On top of our printer, just in front of the rising sheet, goes a strip that shows a scale across the paper and gives an edge to tear long paper against. We need 50,000 a year.

Take x from the strip's middle, y rearwards from the front lid's rear edge, and z from the case's ledges. The case opening is 234 mm wide; the ledges reach 2.5 mm into it at each end. The front lid has a lap under the strip's first 5 mm, top at z 0. The strip's top is flush at z 2, and the sheet rises at y 32.

Each end of the case has a catch at y 17: inner edge at x ±114.6, underside at z −6.8, between stops 5.4 mm apart. The strip has to stay down while paper is torn upwards, yet come off by hand together with the front lid, many times.

Tearing loads the rear edge, and taking the lid off bends the fixings each time, so I choose polycarbonate, which is tough in both. It is moulded 2 mm thick, 233.4 mm long and 23 mm deep. That puts the rear edge 9 mm in front of the sheet.

The underside of that edge is bevelled, leaving 0.5 mm to tear against. The strip is glued to the lid's lap. A snap leg at each end, 5 mm wide, holds it down near the rear edge, where glue at the front alone would let it lift. The barb hooks 0.4 mm under the catch, and its sloped upper side lets go at a pull. The leg bends at about 1.5 % strain.

The scale is a line 219 mm long with nine ticks, the longer ones at the ends and middle. It is sunk 0.3 mm into the top and formed by the mould, so it can't wear off like print.

The part in CadQuery (millimetres):

```python
"""Scale strip, placed as in the printer: the brief's zero point is at x -11.5, y -46, z 64."""

import math

import cadquery as cq

WALL = 2
GAP = 0.3  # at each end of the strip, and between its legs and the ledges
TOP = 66
CEILING = TOP - WALL
MID, OPENING = -11.5, 117  # the paper's centre line, and half the opening for the lids
LEDGE = 2.5
CATCH_Z = 57.2
STRIP_CATCH_Y = -29
FRONT_LID_Y = -46
STRIP_Y = -23
LINE, TICKS = 219, 8


def snap_legs(y):
    """A tapered leg with a ramped barb at each end of a lid."""
    leg = [(0, CEILING), (0, CATCH_Z), (0.8, CATCH_Z - 0.55), (0.8, CATCH_Z - 0.8), (-0.1, CATCH_Z - 2), (-0.95, CATCH_Z - 2), (-1.1, CEILING)]
    legs = cq.Workplane("ZX", origin=(0, y - 2.5, 0))
    for s in (-1, 1):
        legs = legs.polyline([(z, MID + s * (OPENING - LEDGE - GAP + u)) for u, z in leg]).close()
    legs = legs.extrude(5)

    bottom = CATCH_Z - 2
    tip = 2.5 - (CEILING - bottom) * math.tan(math.radians(6))
    taper = (
        cq.Workplane("YZ", origin=(MID, 0, 0))
        .polyline([(y - 2.5, CEILING), (y + 2.5, CEILING), (y + tip, bottom), (y - tip, bottom)])
        .close()
        .extrude(OPENING, both=True)
    )
    return legs.intersect(taper)


line_y = STRIP_Y - 5.5
# the rear edge is bevelled to tear paper
strip = (
    cq.Workplane("YZ", origin=(MID, 0, 0))
    .polyline([(FRONT_LID_Y, CEILING), (STRIP_Y - 2, CEILING), (STRIP_Y, TOP - 0.5), (STRIP_Y, TOP), (FRONT_LID_Y, TOP)])
    .close()
    .extrude(OPENING - GAP, both=True)
)
strip = strip.union(snap_legs(STRIP_CATCH_Y))  # they hold the edge down while paper is torn

scale = cq.Workplane("XY", origin=(MID, line_y, TOP - 0.3)).rect(LINE, 0.8).extrude(0.3)
for k in range(TICKS + 1):
    length = (3 if k % 4 else 6.5) + 0.4
    tick = (
        cq.Workplane("XY", origin=(MID + LINE * (k / TICKS - 0.5), line_y + 0.4 - length / 2, TOP - 0.3))
        .rect(0.8, length)
        .extrude(0.3)
    )
    scale = scale.union(tick)

result = strip.cut(scale)
```
